Design the light upright that carries everything in a small belt lift; 90 are needed a year. From the left front corner of its foot (X right, Y back, Z up) it takes a 9 mm rail on the front, centred at X 4.5, with six M3 at 20 mm from Z 8.5; a pulley head from Z 103 to 116, Y 17 to 28, with M2 at X 6.5, Y 19.9 and 25.1; a motor bracket at X 10.5, with M2.5 at Y 24.5, Z 8.5 and 37, and a 3 mm key pin reaching in 3 mm from Y 28 at Z 23.5; and a stop block on the left, with M3 at Y 4, Z 22.5 and a 3 mm pin at Z 13. The deck offers 3 mm pins at X 4.5, Y 3.5 and 24.5, and M3 screws at Y 12 and 19.5; panels need 3 mm dowels on top (X 6.5, Y 4 and 13.5) and 2.5 mm ones at right (Y 5, Z 17 and 33), and the belt pulls the head down with up to 68 N at X -8.

Strength doesn't size this part: 68 N at 13 mm from the middle bends the 10.5 × 28 mm section with about 2 MPa. Accurate faces and room for threads do. Aluminium 6061-T6 keeps it light. It is milled from flat bar, with the rail's face, shoulder and holes cut in one clamping so that they agree. It stays bare, since an anodised layer of 10 µm would take more than half of the play on the deck, key and stop block pins.

A shoulder 1.5 mm high runs along the front, and the rail is pushed against it while its screws are tightened. The column is 11.5 mm thick at the top and 10.5 mm up to Z 76, which gives the bracket its own face. A rebate at the top seats the head.

A slot of 3.02 mm across the rear edge takes the key pin and sets the motor's height. In the foot, the front deck pin has a reamed hole and the rear one a slot with 0.5 mm of room for error in their distance. Four M2 threads and a 2 mm hole stay free for accessories.

The model, in CadQuery:

```python
"""Column."""

import math
import cadquery as cq

PITCH = {2: 0.4, 2.5: 0.45, 3: 0.5}
TAP_DRILL = {2: 1.6, 2.5: 2.05, 3: 2.5}
LEAD_IN = 0.3
PRESS = 0.02  # holes for the pressed m6 pins are reamed so much under size
SLIP = 0.02  # play of what slides onto a pin or shaft
DRILL_POINT = 118
MOTOR_Z = 23.5
COLUMN_AT = cq.Vector(8, 37, 0)
COLUMN_T, COLUMN_W, COLUMN_H = 11.5, 28, 116
COLUMN_LOW_T, COLUMN_STEP_Z = 10.5, 76
SHOULDER_H = 1.5  # the rail's reference edge
COLUMN_SCREW_EDGE, COLUMN_SCREW_Z = 3.5, (8.5, 37)
TOP_LINE_X = 6.5
TOP_PIN_D, TOP_PIN_L, TOP_PIN_PROUD, TOP_PIN_Y = 3, 6, 1.5, (4, 13.5)
PIN_D, PIN_L = 2.5, 10
SIDE_PIN_PROUD, SIDE_PIN_Y, SIDE_PIN_Z = 5, 5, (17, 33)
SPARE_HOLE_Y, SPARE_HOLE_Z = (8.5, 22), (79.5, 93)
NECK_HOLE_YZ = (14, 110)
KEY_D = 3
KEY_SLOT_DEPTH = 3.5
DECK_SCREW_Y, DECK_PIN_Y, DECK_PIN_D = (12, 19.5), (3.5, 24.5), 3
DECK_PIN_DEPTH, DECK_SLOT_ROOM = 4, 0.5  # the rear pin stands in a slot, which takes up the error in the pins' distance
DECK_SLOT_W, DECK_SLOT_Y = DECK_PIN_D + SLIP, DECK_PIN_Y[1] - DECK_PIN_D / 2 - DECK_SLOT_ROOM
RAIL_W = 9
RAIL_X, RAIL_Z0 = RAIL_W / 2, 1
RAIL_PITCH, RAIL_END, RAIL_HOLES = 20, 7.5, 6
RAIL_HOLE_Z = [RAIL_Z0 + RAIL_END + k * RAIL_PITCH for k in range(RAIL_HOLES)]
HEAD_T, HEAD_H = 11.5, 13
HEAD_STEP = 0.5  # a shoulder in its front face bears on the column's left side
HEAD_SCREW_Y = (3.4, 8.6)
STOP_AT = cq.Vector(COLUMN_AT.x, 44.5, 0)
STOP_T = 7
STOP_PIN_Z = 13
STOP_BOLT_Z = 22.5


class Holes:
    """Equal holes: where they enter, the way they run."""

    def __init__(self, name, at, way, d, depth, kind="drill", through=False):
        self.name = name
        self.at = at
        self.way = way
        self.d = d
        self.depth = depth
        self.kind = kind  # drill, ream or tap
        self.through = through

    @property
    def mouth(self):
        return {"tap": self.d + LEAD_IN, "ream": self.d + 2 * LEAD_IN}.get(self.kind, self.d)

    @property
    def drill_d(self):
        return TAP_DRILL[self.d] if self.kind == "tap" else round(self.d - 0.2 * (self.kind == "ream"), 1)

    @property
    def drill_depth(self):
        return self.depth + (3 * PITCH[self.d] if self.kind == "tap" else 0.6 * (self.kind == "ream"))

    def cutter(self, at):
        """The room of one hole, from its mouth inward."""
        r = self.d / 2
        # points are (depth, radius)
        points = [(0, 0), (0, self.mouth / 2)]
        if self.mouth > self.d:
            points.append((self.mouth / 2 - r, r))
        points.append((self.depth, r))
        if self.through:
            points.append((self.depth, 0))
        else:
            if self.kind != "drill":
                points += [(self.depth, self.drill_d / 2), (self.drill_depth, self.drill_d / 2)]
            points.append((self.drill_depth + self.drill_d / 2 / math.tan(math.radians(DRILL_POINT / 2)), 0))
        x, y, z = self.way
        plane = cq.Plane(origin=at, xDir=self.way, normal=(y, z, x))
        return cq.Workplane(plane).polyline(points).close().revolve(360, (0, 0), (1, 0))


RIGHT, LEFT, BACK, UP, DOWN = (1, 0, 0), (-1, 0, 0), (0, 1, 0), (0, 0, 1), (0, 0, -1)
RAIL_TAPS = Holes("rail screws", [(RAIL_X, 0, z) for z in RAIL_HOLE_Z], BACK, 3, 7, "tap")
HEAD_TAPS = Holes("head screws", [(TOP_LINE_X, COLUMN_W - HEAD_T + y, COLUMN_H - HEAD_H) for y in HEAD_SCREW_Y], DOWN, 2, 6.5, "tap")
TOP_PINS = Holes("top pins", [(TOP_LINE_X, y, COLUMN_H) for y in TOP_PIN_Y], DOWN, TOP_PIN_D - PRESS, TOP_PIN_L - TOP_PIN_PROUD, "ream")
SIDE_PINS = Holes("side pins", [(COLUMN_LOW_T, SIDE_PIN_Y, z) for z in SIDE_PIN_Z], LEFT, PIN_D - PRESS, PIN_L - SIDE_PIN_PROUD, "ream")
CHEEK_TAPS = Holes("column screws", [(COLUMN_LOW_T, COLUMN_W - COLUMN_SCREW_EDGE, z) for z in COLUMN_SCREW_Z], LEFT, 2.5, COLUMN_LOW_T, "tap", True)
SPARE_TAPS = Holes("accessory holes", [(COLUMN_T, y, z) for y in SPARE_HOLE_Y for z in SPARE_HOLE_Z], LEFT, 2, COLUMN_T, "tap", True)
NECK_HOLE = Holes("accessory pin hole", [(0, *NECK_HOLE_YZ)], RIGHT, 2, 3)
STOP_LINE_Y = STOP_AT.y - STOP_T / 2 - COLUMN_AT.y
STOP_TAP = Holes("stop block screw", [(0, STOP_LINE_Y, STOP_BOLT_Z)], RIGHT, 3, 6, "tap")
STOP_DOWEL = Holes("stop block pin", [(0, STOP_LINE_Y, STOP_PIN_Z)], RIGHT, KEY_D + SLIP, KEY_SLOT_DEPTH, "ream")
DECK_TAPS = Holes("deck screws", [(RAIL_X, y, 0) for y in DECK_SCREW_Y], UP, 3, 7, "tap")
DECK_PIN = Holes("deck pin", [(RAIL_X, DECK_PIN_Y[0], 0)], UP, DECK_PIN_D + SLIP, DECK_PIN_DEPTH, "ream")  # for the front one of the deck's two pins ISO 2338 3 m6


column = cq.Workplane().box(COLUMN_T, COLUMN_W, COLUMN_H, centered=False)
# the shoulder for the rail
column = column.union(
    cq.Workplane(origin=(RAIL_W, -SHOULDER_H, 0)).box(COLUMN_T - RAIL_W, SHOULDER_H, COLUMN_H, centered=False)
)
# the face for the bracket's cheek
column = column.cut(
    cq.Workplane(origin=(COLUMN_LOW_T, -SHOULDER_H, 0)).box(
        COLUMN_T - COLUMN_LOW_T, SHOULDER_H + COLUMN_W, COLUMN_STEP_Z, centered=False
    )
)
# the rebate for the head
column = column.cut(
    cq.Workplane(origin=(0, COLUMN_W - HEAD_T + HEAD_STEP, COLUMN_H - HEAD_H)).box(
        COLUMN_T, HEAD_T - HEAD_STEP, HEAD_H, centered=False
    )
)
# the slot for the bracket's key pin
column = column.cut(
    cq.Workplane(origin=(0, COLUMN_W - KEY_SLOT_DEPTH, MOTOR_Z)).box(
        COLUMN_T, KEY_SLOT_DEPTH, KEY_D + SLIP, centered=(False, False, True)
    )
)
column = (
    column.edges("|X")
    .edges(cq.selectors.BoxSelector((0, COLUMN_W - 1, MOTOR_Z - KEY_D), (COLUMN_T, COLUMN_W + 1, MOTOR_Z + KEY_D)))
    .chamfer(LEAD_IN)
)
# the slot for the deck's rear pin
column = column.cut(
    cq.Workplane("XZ", origin=(RAIL_X, COLUMN_W, 0))
    .slot2D(2 * DECK_PIN_DEPTH + DECK_SLOT_W, DECK_SLOT_W, 90)
    .extrude(COLUMN_W - DECK_SLOT_Y)
)
column = (
    column.edges("|Y")
    .edges(cq.selectors.BoxSelector((RAIL_X - DECK_SLOT_W, DECK_SLOT_Y, -1), (RAIL_X + DECK_SLOT_W, COLUMN_W, 1)))
    .chamfer(LEAD_IN)
)
for holes in (RAIL_TAPS, HEAD_TAPS, TOP_PINS, SIDE_PINS, CHEEK_TAPS, SPARE_TAPS, NECK_HOLE, STOP_TAP, STOP_DOWEL, DECK_TAPS, DECK_PIN):
    for at in holes.at:
        column = column.cut(holes.cutter(at))

result = column
```
